A home exercise bike is moved by lifting its rear end and rolling it on two front wheels. This part is what the hand takes hold of.

Datum: the middle of the rear cross tube's flat top face.

- It stands on that face, which is flat for 34 mm ahead of and behind the datum. The tube is steel with 2 mm walls.
- Its feet must lie between 110 and 230 mm to each side; covers take the rest.
- The covers bulge backward between the feet. The bulge's rear edge is rounded by 8 mm, centred 42 mm behind and 5 mm above the datum.
- A hand must close round the grip, with at least 35 mm to the covers.
- Load: half of a 38 kg bike, 190 N, and twice that in a jerk.
- Dry rooms; 30,000 a year.

The hand needs a round bar held up and back from the covers, so one bent tube makes both grip and legs. I use mild steel, 25 mm across with a 1.5 mm wall, which can be welded to the cross tube and powder coated with it.

The grip's centre lies 64 mm behind and 61 mm above the datum. That leaves about 39 mm to the covers' bulge. Two bends of 50 mm radius, twice the tube's diameter, leave some 200 mm of straight grip.

The legs slope down to feet 153 mm to each side and 8 mm behind the datum. Each foot is milled flat at the slope, so that it sits on the face all round for the weld.

A jerk of 380 N in the middle of a 300 mm span bends the bar by at most 29 Nm. With a modulus of 614 mm3 that is about 46 MPa.

The part in CadQuery (millimetres):

```python
"""Handle."""

import cadquery as cq

HANDLE_D, HANDLE_R = 25, 50
HANDLE = [(38, 156, -50), (-64, 150, 61), (-64, -150, 61), (38, -156, -50)]
WALL = 1.5

path = cq.Wire.makePolygon([cq.Vector(*p) for p in HANDLE]).fillet(HANDLE_R)
way = cq.Vector(*HANDLE[1]) - cq.Vector(*HANDLE[0])

piece = (
    cq.Workplane(cq.Plane(origin=HANDLE[0], normal=way))
    .circle(HANDLE_D / 2)
    .circle(HANDLE_D / 2 - WALL)
    .sweep(path)
)

# trim the legs flat at z = 0
below = cq.Workplane("XY").box(300, 500, 100, centered=(True, True, False)).translate((0, 0, -100))

result = piece.cut(below)
```
